The chassis plate of a two-wheeled soccer robot, one each for ten robots a year, hangs 9 mm above the carpet, stays inside a 220 mm circle and takes a 150 N ram on its edge beside a wheel. From the point between the wheels (x forward, y left, mm) it clears 65 × 26 tyres at (0, ±87), axle 32.5 above the floor, and a 74 ball at (108, 0). It holds M3 screws at (±15, ±68), (29, ±47), (36.5, ±47), (41, ±72), (−85, ±52), (60, ±52), (−95, ±13); 2.9 screws at (28, −14.5), (36, −14.5); M2.5 at (±29.5, 0); M2 pairs 15.6 apart along y at (49, 0), (55, ±72.5) turned ±33° and (−58, ±73) turned ±128°; M8 studs at (75.5, ±39); an 8 mm sliding pin at (−95, 0); a downward sensor at (7, 0); and a 20 mm strap, running fore and aft, round a pack 35 mm long in x at (−60.5, 0).

The ram decides the material and the edge. I take 5 mm polycarbonate, which bears knocks that crack acrylic, and rout it, since a laser would scorch it.

The disc is 218 across. Wells of 57 × 29 leave 1.5 beside each tyre and keep a strip outside it, 7.5 wide at the axle. Their corners have a radius of 6. Near them the strip narrows to 4.9, and 150 N gives about 0.8 N·m there, or 40 MPa against a yield near 60.

At the deck's top the ball reaches back to x = 79. A notch 48 wide, ending at x = 72, clears it by 7.

Screw holes have normal clearance, except the pair at (−95, ±13), which is tapped in the deck so that no nut hangs below. The M8 studs get close-fitting 8.4 holes, the sliding pin an 8.2 bore, the sensor a 12 window and the strap two 25 × 4 slots.

CAD program (build123d, mm):

```python
"""Lower deck. Its underside is z = 0, 9 mm above the carpet."""

from build123d import *

RIGHT, LEFT = -1, 1
SIDES = (RIGHT, LEFT)
CLEAR = {2: 2.4, 2.5: 2.9, 3: 3.4, 4: 4.5, 8: 8.4}
DECK_R, DECK_T = 109, 5
STANDOFFS = [(x, s * y) for x, y in ((41, 72), (-85, 52)) for s in SIDES]
NOSE_X, NOSE_R = 87, 50
NOTCH_X, NOTCH_W, NOTCH_R, LOBE_R = 72, 48, 3.5, 11
WELL_L, WELL_W, WELL_R = 57, 29, 6
SKIDS, REAR_SKID = [(60, s * 52) for s in SIDES], (-95, 0)
PLUNGER_BORE = 8.2
SKID_CAP_SCREWS = 26
WHEEL_Y = 87
MOUNT_Y = 64
MOUNT_T = 8
MOUNT_SCREWS = 30
POST_X = 75.5
POST_Y = 39
STEM_D = 8
MOTOR_X = 50
CLAMP_Y = 47
CLAMP_SCREWS = (-21, -13.5)
STOP_AT = (32, -14.5)
STOP_SCREWS = 8
BATTERY = (35, 86, 52)
BATTERY_X = -60.5
STRAP_SLOT = (25, 4)
BALL_SENSORS = [(49, 0, 0), (55, -72.5, -33), (55, 72.5, 33), (-58, -73, -128), (-58, 73, 128)]
SENSOR_HOLES = [(0, s * 7.8) for s in SIDES]
FLOOR_HOLES = [(i * 29.5, 0) for i in (-1, 1)]
FLOOR_EYE, FLOOR_WINDOW = (7, 0), 12


def spot(x, y, turn=0, z=0):
    return Pos(x, y, z) * Rot(0, 0, turn)


def plan(place, points):
    return [tuple((place * Pos(*p)).position)[:2] for p in points]


MOUNT_HOLES = [(i * MOUNT_SCREWS / 2, s * (MOUNT_Y + MOUNT_T / 2)) for s in SIDES for i in (-1, 1)]
CLAMP_HOLES = [(MOTOR_X + x, s * CLAMP_Y) for s in SIDES for x in CLAMP_SCREWS]
STRAP_SLOTS = [(i * (BATTERY[0] + STRAP_SLOT[1]) / 2, 0) for i in (-1, 1)]  # from the pack's middle
POSTS = [(POST_X, s * POST_Y) for s in SIDES]
SENSOR_LEGS = [p for s in BALL_SENSORS for p in plan(spot(*s), SENSOR_HOLES)]
STOP_PILOTS = [(i * STOP_SCREWS / 2, 0) for i in (-1, 1)]
STOP_HOLES = plan(Pos(*STOP_AT), STOP_PILOTS)
SKID_CAP_EARS = [(0, s * SKID_CAP_SCREWS / 2) for s in SIDES]
SKID_CAP_HOLES = plan(Pos(*REAR_SKID), SKID_CAP_EARS)
LOWER_SCREWS = STANDOFFS + MOUNT_HOLES + CLAMP_HOLES
LOWER_DRILLED = [(p, CLEAR[3]) for p in LOWER_SCREWS + SKIDS + STOP_HOLES] + [(p, CLEAR[2]) for p in SENSOR_LEGS] + [(p, CLEAR[2.5]) for p in FLOOR_HOLES]


def corners(sketch, test):
    return sketch.vertices().filter_by(test)


def lower_outline():
    with BuildSketch() as outline:
        Circle(DECK_R)
        with Locations((NOSE_X + DECK_R / 2, 0)):
            Rectangle(DECK_R, 2 * DECK_R, mode=Mode.SUBTRACT)
        with Locations((NOTCH_X + NOTCH_W / 2, 0)):
            RectangleRounded(NOTCH_W, NOTCH_W, NOTCH_R, mode=Mode.SUBTRACT)
        fillet(corners(outline, lambda v: v.X > NOSE_X - 0.1 and abs(v.Y) > POST_Y), NOSE_R)
        fillet(corners(outline, lambda v: v.X > NOSE_X - 0.1 and abs(v.Y) < POST_Y), LOBE_R)
        with Locations(*[(0, s * WHEEL_Y) for s in SIDES]):
            RectangleRounded(WELL_L, WELL_W, WELL_R, mode=Mode.SUBTRACT)
        with Locations(FLOOR_EYE):
            Circle(FLOOR_WINDOW / 2, mode=Mode.SUBTRACT)
        with Locations(*POSTS):
            Circle(CLEAR[STEM_D] / 2, mode=Mode.SUBTRACT)
        with Locations(REAR_SKID):
            Circle(PLUNGER_BORE / 2, mode=Mode.SUBTRACT)
        with Locations((BATTERY_X, 0)), Locations(*STRAP_SLOTS):
            SlotOverall(*STRAP_SLOT, rotation=90, mode=Mode.SUBTRACT)
    return outline.sketch


with BuildPart() as deck:
    extrude(lower_outline(), DECK_T)
    for at, d in LOWER_DRILLED:
        with Locations(at):
            Hole(d / 2)
    with Locations(*SKID_CAP_HOLES):
        Hole(3 / 2)

result = deck.part
```
